Design the piston body for a 20 H9 air cylinder that pulls a pin in against a spring; 5,000 a year. Measure from its front end, where a cover is clamped. A pin enters there with a 9 mm pilot to 4.3 mm depth and an M8 × 1 thread from 5.8 to 15.4 mm; its O-ring seals in the pilot's bore. Behind the cover sit a ring magnet 18 × 12 × 3 mm, two 0.38 mm discs and a 12 × 1.5 mm O-ring that takes up play. The piston carries a 20 × 14 × 2.55 mm seal and, centred at 12 mm, a guide ring 17 mm inside and 3.8 mm wide that takes 713 N. A 12 mm spring pushes with 11 to 17 N from behind. A pad with a 14.6 mm hole, a 1 mm lip and a 15.6 mm recess snaps on the rear. The piston must be held against 5 N m while the pin is tightened from behind. Air pulls with up to 201 N.

Everything but one slot is round, so I turn it from 6061-T6 bar. Hub, grooves, pilot bore and thread come from one clamping, which keeps the pin in line with the guide ring.

The body is 19.2 mm across, 0.4 mm clear of the bore all round, so only ring and seal touch. The hub is 11.9 × 5 mm. Magnet and discs fill 3.76 mm of it, and the O-ring is squeezed into the last 1.24 mm. The pilot bore is 5.8 mm deep, deeper than the pin's pilot, so the pin can't bottom there; 6.4 mm of thread follow.

At the rear, a 12.5 mm pocket, 4 mm deep, centres the spring. A 15.4 mm bead round it holds the pad. A slot 3.2 mm wide and 2 mm deep crosses that end: two dogs hold the piston in it, and the key for the pin comes up between them.

The part in FreeCAD (millimetres):

```python
"""Piston. From the tip of its rear bead at z = 0."""

import FreeCAD as App
import Part
from FreeCAD import Vector

BORE = 20  # H9
BREAK = 0.2  # broken edges
LEAD = 0.4  # lead-in chamfers
SEAL_LEAD = 0.7  # length of the pilot bore's lead-in, 23 degrees to the axis, that the pin's O-ring passes
M8 = 8
PILOT_SIZE = 9
PISTON_D = BORE - 0.8  # only the guide ring and the seal touch the bore
LAND = 1
GUIDE_GROOVE_D, GUIDE_GROOVE_W = 17, 4
SEAL_GROOVE_D, SEAL_GROOVE_W = 14, 3
HUB_D, HUB_L, HUB_LEAD = 11.9, 5, 0.3
PILOT_DEPTH = 5.8
DRIVE_SLOT_W, DRIVE_SLOT_DEPTH = 3.2, 2  # across the rear end: two dogs hold the piston here while the pin is tightened
NOSE_D, NOSE_NECK, NOSE_L = 14.6, 1.1, 1.7
BEAD_D, BEAD_LEAD = 15.4, 0.3
SPRING_OD = 12
POCKET_D = SPRING_OD + 0.5
PISTON_POCKET_DEPTH = 4
GUIDE_FROM = NOSE_L + LAND
SEAL_FROM = GUIDE_FROM + GUIDE_GROOVE_W + LAND
HUB_FROM = SEAL_FROM + SEAL_GROOVE_W + LAND
PISTON_L = HUB_FROM + HUB_L


def half_section(points):
    """A face through (radius, z) points, to be revolved about z."""
    corners = [Vector(radius, 0, z) for radius, z in points]
    return Part.Face(Part.makePolygon(corners + corners[:1]))


def nose(root, way):
    """(radius, z) along the neck and bead that hold an end pad, from root to tip."""
    points = [(NOSE_D / 2, 0), (NOSE_D / 2, NOSE_NECK), (BEAD_D / 2, NOSE_NECK), (BEAD_D / 2, NOSE_L - BEAD_LEAD), (BEAD_D / 2 - BEAD_LEAD, NOSE_L)]
    return [(radius, root + way * z) for radius, z in points]


r, hub, pilot, pocket = PISTON_D / 2, HUB_D / 2, PILOT_SIZE / 2, POCKET_D / 2
origin, axis = Vector(0, 0, 0), Vector(0, 0, 1)
piston = half_section([
    (0, 0), *nose(NOSE_L, -1)[::-1], (r - BREAK, NOSE_L), (r, NOSE_L + BREAK), (r, HUB_FROM - BREAK), (r - BREAK, HUB_FROM),
    (hub, HUB_FROM), (hub, PISTON_L - HUB_LEAD), (hub - HUB_LEAD, PISTON_L), (0, PISTON_L)]).revolve(origin, axis, 360)
for start, width, d in ((GUIDE_FROM, GUIDE_GROOVE_W, GUIDE_GROOVE_D), (SEAL_FROM, SEAL_GROOVE_W, SEAL_GROOVE_D)):
    groove = half_section([(d / 2, start), (BORE / 2, start), (BORE / 2, start + width), (d / 2, start + width)])
    piston = piston.cut(groove.revolve(origin, axis, 360))
bore = half_section([
    (0, 0), (pocket + LEAD, 0), (pocket, LEAD), (pocket, PISTON_POCKET_DEPTH), (M8 / 2, PISTON_POCKET_DEPTH), (M8 / 2, PISTON_L - PILOT_DEPTH - pilot + M8 / 2),
    (pilot, PISTON_L - PILOT_DEPTH), (pilot, PISTON_L - SEAL_LEAD), (pilot + HUB_LEAD, PISTON_L), (0, PISTON_L)])
piston = piston.cut(bore.revolve(origin, axis, 360))
piston = piston.cut(Part.makeBox(BORE, DRIVE_SLOT_W, DRIVE_SLOT_DEPTH, Vector(-BORE / 2, -DRIVE_SLOT_W / 2, 0)))

result = piston
Part.show(result)
```
